An underwater vehicle that works at 300 m in sea water needs at least 0.5 kg of lift around each of its two stern posts, 40 pieces a year. Take the post axis at the top face of the tether yoke as datum: a 25 mm sleeve rises 33 mm from there to the underside of a deck, and the yoke's boss below is 36 mm square and 15 mm thick, with its sides facing fore-aft and across. Keep within 45 mm inboard, 99 mm outboard, 61 mm forward, 53 mm aft, and 52 mm below the datum outboard of the boss; the piece must not turn on the post, and carries only its own lift.

Lift needs volume, and the free space lies mostly outboard and below the yoke. A plain block above the yoke would waste it, so the section is an L: 32.5 mm high over the boss, with a leg that drops 45 mm outboard of it.

The leg's inner face stands 18.25 mm from the post axis, 0.25 mm off the boss. That face stops the float from turning, so it needs no screw. The 25.5 mm hole slides over the 25 mm sleeve, and 0.5 mm is left under the deck.

The piece is 106 mm long and 118 mm wide, about 0.76 litre. In rigid closed-cell foam of 250 kg/m³, rated for the depth, it lifts 0.76 × 0.775 = 0.59 kg. A sawn block needs only a milled step and one drilled hole, with no mould.

The part in FreeCAD (millimetres):

```python
"""Stern float. Threaded on a tether post. It lies on the yoke, at z = 0, and its step against the boss keeps it from turning."""

import FreeCAD as App
import Part
from FreeCAD import Vector

HEIGHT = 240
PLATE = 12
CEILING = HEIGHT - PLATE
STERN_FLOAT_L, STERN_FLOAT_Y, STERN_FLOAT_DROP, STERN_FLOAT_PLAY = 106, (-22, 96), 45, 0.5  # its sides from the post, its foot under the top of the yoke
TETHER_POST_D = 25
YOKE_Z = 180
YOKE_T = 15
YOKE_BOSS = 36
YOKE_TOP = YOKE_Z + YOKE_T
TETHER_SLEEVE_L = CEILING - YOKE_TOP

STERN_FLOAT_TOP, STERN_FLOAT_STEP, STERN_FLOAT_HOLE = TETHER_SLEEVE_L - STERN_FLOAT_PLAY, (YOKE_BOSS + STERN_FLOAT_PLAY) / 2, TETHER_POST_D + STERN_FLOAT_PLAY

inboard, outboard = STERN_FLOAT_Y
profile = [
    (inboard, 0),
    (STERN_FLOAT_STEP, 0),
    (STERN_FLOAT_STEP, -STERN_FLOAT_DROP),
    (outboard, -STERN_FLOAT_DROP),
    (outboard, STERN_FLOAT_TOP),
    (inboard, STERN_FLOAT_TOP),
]
points = [Vector(-STERN_FLOAT_L / 2, y, z) for y, z in profile]
part = Part.Face(Part.makePolygon(points + points[:1])).extrude(Vector(STERN_FLOAT_L, 0, 0))
part = part.cut(Part.makeCylinder(STERN_FLOAT_HOLE / 2, STERN_FLOAT_TOP))

result = part
Part.show(result)
```
